The lid closes an oil-filled bevel gear case under a driverless truck and holds the outer bearing of the wheel's axle. All depths are from the joint face, outward, in mm.
- Case: bore 156, H7, at least 9 deep; eight M6 threads on a 172 circle, the first at 22.5° from the horizontal.
- Bearing 30206: cup 62 outside and 14 wide, with its back at 14.25. A 1 mm shim of 50 x 62 lies behind it.
- The axle's end washer, 38 across, and its screw head reach out to 23.4 and turn.
- The axle's crown wheel, 145 across, turns with its back 10 inside the joint face. Its hub, 46 across, ends 3 inside it.
- Loads: about 5 kN across the bearing and 4 kN outward.
- The oil must stay in, and must be drained here through an M10 x 1 plug. The case's inside radius is 76.5.
- The whole unit swivels about an upright axis 108 inside the joint face; stay within 155 of it.
- One per truck, 300 a year.

Every main surface is round about one axis, so the lid is turned from continuous-cast ductile iron bar. At 300 a year this saves a pattern, and the bar is dense enough to hold oil. The pilot and the bearing seat come from one chucking, which keeps the bearing in line with the case.

The pilot is 155.95 in diameter and 8 long, which clears the crown wheel's back by 2. A groove in it, 3 wide, takes an O-ring of 151 × 2.5.

The cup's bore is 61.96, for a press fit, and ends at 15.25 to leave room for the shim. Behind it a 52 mm recess runs to 26, which clears the turning screw head by 2.6. A 6 mm roof closes it. The 80 mm boss leaves 9 mm of wall round the cup.

The flange is 186 × 10. Its eight M6 screws share the 4 kN of thrust at 500 N each.

The drain hole lies 64 below the centre, between boss and screws. About 8 mm of oil stays under it.

The part in CadQuery (millimetres):

```python
"""Case lid. z = 0 is the joint face."""

import cadquery as cq

CASE_Y = (42, 108)
TAPER_30206 = (30, 62, 17.25, 16, 14)
AXLE_CUP_Y = (8, 122.25)
SHIM_T = 1  # behind the bearing's cup; picked from 0.1 steps at assembly, to set the bearings' preload and the bevel gears' mesh
NOSE_D = 80
LID_D, LID_T, LID_PILOT, LID_PILOT_L, LID_PLAY, LID_PCD, LID_END, LID_ROOF, PLUG_R = 186, 10, 156, 8, 0.05, 172, 140, 6, 64
CUP_TIGHT = 0.04
CLEAR = {3: 3.4, 4: 4.5, 5: 5.5, 6: 6.6, 8: 9, 10: 11, 12: 13.5, 16: 17.5}  # ISO 273

DRAIN_AT = (0, -PLUG_R)

pilot, cup, seat, end, groove = LID_PILOT - LID_PLAY, TAPER_30206[1] - CUP_TIGHT, AXLE_CUP_Y[1] + SHIM_T - CASE_Y[1], LID_END - CASE_Y[1], LID_PILOT - 4

# half the section, from (radius, z)
profile = [
    (0, end - LID_ROOF),
    (52 / 2, end - LID_ROOF),
    (52 / 2, seat),
    (cup / 2, seat),
    (cup / 2, -LID_PILOT_L + 1),
    (cup / 2 + 1, -LID_PILOT_L),
    (pilot / 2 - 0.5, -LID_PILOT_L),
    (pilot / 2, -LID_PILOT_L + 0.5),
    (pilot / 2, -5.5),
    (groove / 2, -5.5),
    (groove / 2, -2.5),
    (pilot / 2, -2.5),
    (pilot / 2, 0),
    (LID_D / 2 - 0.5, 0),
    (LID_D / 2, 0.5),
    (LID_D / 2, LID_T - 1),
    (LID_D / 2 - 1, LID_T),
    (NOSE_D / 2, LID_T),
    (NOSE_D / 2, end - 3),
    (NOSE_D / 2 - 3, end),
    (0, end),
]

result = (
    cq.Workplane("XZ")
    .polyline(profile)
    .close()
    .revolve(360, (0, 0, 0), (0, 1, 0))
    .copyWorkplane(cq.Workplane("XY", origin=(0, 0, LID_T)))
    .polarArray(LID_PCD / 2, 22.5, 360, 8)
    .hole(CLEAR[6], LID_T)
    .copyWorkplane(cq.Workplane("XY", origin=(0, 0, LID_T)))
    .pushPoints([DRAIN_AT])
    .hole(10, LID_T + LID_PILOT_L)
)
```
